- Lies under the screw heads that clamp a plastic wheel or cutting disc on its metal hub.
- Screws: three M4 on radius 11 mm, heads 7.6 mm; one in the centre, M5 (head 9.5) on wheels, M4 on the disc.
- Clamping force: take 1,000 N from each screw.
- Wheel web: polypropylene with close screw holes, on a hub 30 mm across flats.
- Disc: glass-filled nylon with a 12.1 mm centre hole, on a hub flange of 31 mm. The hub's spigot ends 0.2 mm inside the disc's face; the motor's 8 mm shaft, which takes the centre screw, runs through it and ends level with that face.
- One part for both uses, outdoors in wet grass.
- 45,000 a year, three in each mower.

An M4 head alone bears on about 30 mm² of polypropylene. 1,000 N would press it with 33 MPa, and the plastic would creep until the screw is loose. A 32 mm plate spreads four screws over about 735 mm², an average of 5.4 MPa. It also covers the disc's hub and all but the corners of the wheel's, so the plastic is clamped between metal on both sides.

The plate is 1.52 mm thick. On the disc its middle lies on the end of the motor's shaft, so the centre screw clamps it there and does not bend it into the 12.1 mm centre hole.

The centre hole is 5.3 mm, which passes M5 and still holds an M4 head. The outer holes are 4.3 mm. A flat disc with four round holes is pierced and blanked from stainless 304 strip, then tumbled to take off the burr that would cut into the plastic.

The part in build123d (millimetres):

```python
"""Washer plate. Spreads the screws' load on a wheel, and on the cutting disc."""

from math import cos, radians, sin
from build123d import *

HUB_SCREW_R = 11
WASHER_PLATE_D, WASHER_PLATE_T = 32, 1.52


def polar(radius, count, start=0, about=(0, 0)):
    return [(about[0] + radius * cos(radians(start + 360 * k / count)), about[1] + radius * sin(radians(start + 360 * k / count))) for k in range(count)]


HUB_SCREWS = polar(HUB_SCREW_R, 3)

with BuildPart() as plate:
    with BuildSketch():
        Circle(WASHER_PLATE_D / 2)
        Circle(5.3 / 2, mode=Mode.SUBTRACT)
        with Locations(HUB_SCREWS):
            Circle(4.3 / 2, mode=Mode.SUBTRACT)
    extrude(amount=WASHER_PLATE_T)

result = plate.part
```
